Two pins hold the coupler head on a demolition grab, and dealers pull them to fit another head. Design the pin.

It runs through two outer cheeks, each 12.7 mm thick with inner faces 157 mm apart, and through the head between them. All bores are 35 mm. On either side the head's bore supports the pin from 31 to 77.5 mm from the centreline. A keeper plate, 7.9 mm thick with a 35.15 mm hole, lies on the outer face of one cheek and is joined to the pin. An M10 screw holds it to the cheek, so the pin neither turns nor slides out.

Dragging the grab sideways loads a pin with up to 60 kN, shared by both cheeks, with shocks from digging. Mud gets in. At two per grab we use 400 a year.

This is a plain turned pin, 34.75 mm in diameter, so it slides through the 35 mm bores with 0.25 mm of play even when they are dirty.

Measured from the keeper's underside it reaches 184.4 mm inward: 182.4 mm across the cheeks and 2 mm beyond. The outer end runs 12.9 mm the other way, through the keeper and 5 mm proud of it, which gives a shoulder for a fillet weld. It needs no larger head. 42CrMo4 hardens and cracks beside a cold weld, so the pin is preheated to about 250 °C and cools slowly afterwards.

Each cheek takes 30 kN. From the cheek's middle to the middle of the head's bore is 30.6 mm, so the pin bends with 0.92 kN·m, or 223 N/mm². The 42CrMo4 comes quenched and tempered and yields at 650, which leaves room for shocks. A 2 mm chamfer at the tip finds the next bore.

CAD program (FreeCAD, mm):

```python
"""Cradle pin. Its axis is z: z = 0 is the keeper's underside, on the cheek's outer face, and the tip points to -z."""

import FreeCAD as App
import Part
from FreeCAD import Vector

T8 = 7.94
T13 = 12.7
LEAD_IN = 1.0  # chamfer at the outer end
PIN_PLAY = 0.25
PIN_PROUD, PIN_CHAMFER = 5, 2
CHEEK_X = 78.5
CRADLE_PIN_D = 35
CRADLE_PIN_GRIP = 2 * (CHEEK_X + T13) + 2
PIN_HEAD = T8 + PIN_PROUD


def half_section(*points):
    """The half section of a turned piece from (diameter, z) points, ready to revolve about z."""
    corners = [Vector(d / 2, 0, z) for d, z in points]
    return Part.Face(Part.makePolygon(corners + corners[:1]))


def pin_section(d, grip):
    d -= PIN_PLAY
    return half_section((0, -grip), (d - 2 * PIN_CHAMFER, -grip), (d, PIN_CHAMFER - grip), (d, PIN_HEAD - LEAD_IN), (d - 2 * LEAD_IN, PIN_HEAD), (0, PIN_HEAD))


d = CRADLE_PIN_D
grip = CRADLE_PIN_GRIP

result = pin_section(d, grip).revolve(Vector(0, 0, 0), Vector(0, 0, 1), 360)
Part.show(result)
```
